A short shaft takes a belt's drive into the wave generator of a robot's wrist reducer. Positions are along the shaft, from the reducer's face at z = 0.
- Far bearing: bore 6, z = −4.5 to 0.5.
- Wave generator: bore 8, z = 2.5 to 10, keyed, held from sliding toward the far bearing.
- Lip seal for a Ø10 shaft, z = 10.8 to 14.8, grease on one side.
- Main bearing: bore 8, z = 21 to 26, held both ways on the shaft.
- Pulley: bore 8, z = 27.5 to 36, keyed, and held along the shaft by its own set screw, which bears on the key. Keys are 2 × 2 × 6.
- Belt pull 40 N at z = 31.75; torque up to 0.4 N m; 4,050 rpm, reversing all day.
- We build 300 a year.

The bores of the bought parts set the diameters: 6, 8, 10 and 8 mm. Strength has plenty in hand. The belt's 40 N acts 8.25 mm outside the main bearing's middle, so 330 N mm on Ø8 is under 7 MPa.

Wear decides the material. The seal's lip runs on the Ø10 collar, so I turn the shaft from 42CrMo4, mill the keyseats, harden it to 50 HRC and grind it. The collar runs from z = 10 to 21. It is the seal's land, and its two ends are the shoulders for wave generator and main bearing. A circlip groove on the far side of each, Ø7.6 at the root, holds them without nuts.

The seal's lip wants to start from about Ø8.5, and neither end of the collar offers that: the edge at z = 10 is sharp, and the 0.2 mm chamfer at z = 21 starts at Ø9.6. A full lead-in would leave only 0.25 mm of shoulder, so I keep the shoulders and supply a steel fitting sleeve with the shafts. It is bored 8, sits on the Ø7.98 seat against the collar, and tapers from Ø8.5 up to Ø10.1, so it stands 0.05 mm over the sharp edge. The seal goes on over it from the wave generator's end, before the wave generator and its key.

The seats for wave generator and pulley are ground to 7.98, so both slide on by hand, while the main bearing's seat is a full 8. The keyseats are 1.2 mm deep. Overall length is 40.5 mm.

The part in CadQuery (millimetres):

```python
"""J5 input shaft."""

import cadquery as cq

SLIP = 0.02
KEY = (2, 1.2)  # DIN 6885 for the 8 mm shaft: width, depth in the shaft
MOTOR_SHAFT = 8
J5_BEARING = (8, 16, 5)
J5_BEARING_AT = 21
J5_COLLAR = 10  # the seal goes on over a tapered fitting sleeve, from the wave generator's end
J5_HUB = (2.5, 10)
J5_PULLEY = 27.5
J5_PULLEY_LONG = 1 + 7.5  # rim, face
J5_TAIL = (6, 13, 5)
J5_TAIL_AT = -4.5
CIRCLIP = (7.6, 0.8)  # DIN 471 for the 8 mm shaft: groove, thickness
EASE = 0.2

J5_BEARING_END = J5_BEARING_AT + J5_BEARING[2]
J5_KEY = 6
J5_END = J5_PULLEY + J5_PULLEY_LONG

tail = J5_TAIL[0] / 2
tail_end = J5_TAIL_AT + J5_TAIL[2]
shaft = (MOTOR_SHAFT - SLIP) / 2
collar = J5_COLLAR / 2
seat = J5_BEARING[0] / 2
seat_end = J5_BEARING_END + 0.45

result = (
    cq.Workplane("XZ")
    .polyline([
        (0, J5_TAIL_AT),
        (tail - EASE, J5_TAIL_AT),
        (tail, J5_TAIL_AT + EASE),
        (tail, tail_end),
        (shaft - EASE, tail_end),
        (shaft, tail_end + EASE),
        (shaft, J5_HUB[1]),
        (collar, J5_HUB[1]),
        (collar, J5_BEARING_AT - EASE),
        (collar - EASE, J5_BEARING_AT),
        (seat, J5_BEARING_AT),
        (seat, seat_end),
        (shaft, seat_end),
        (shaft, J5_END - EASE),
        (shaft - EASE, J5_END),
        (0, J5_END),
    ])
    .close()
    .revolve(360, (0, 0, 0), (0, 1, 0))
)

# circlip grooves
groove = CIRCLIP[1] + 0.1
for z in (J5_BEARING_END, J5_HUB[0] - groove):
    result = result.cut(
        cq.Workplane("XY", origin=(0, 0, z))
        .circle((MOTOR_SHAFT + 1) / 2)
        .circle(CIRCLIP[0] / 2)
        .extrude(groove)
    )

# keyways
wide, deep = KEY
for z in (sum(J5_HUB) / 2 + 0.1, (J5_PULLEY + J5_END) / 2):
    result = result.cut(
        cq.Workplane("YZ", origin=(MOTOR_SHAFT / 2 - deep, 0, z))
        .slot2D(J5_KEY, wide, 90)
        .extrude(6)
    )
```
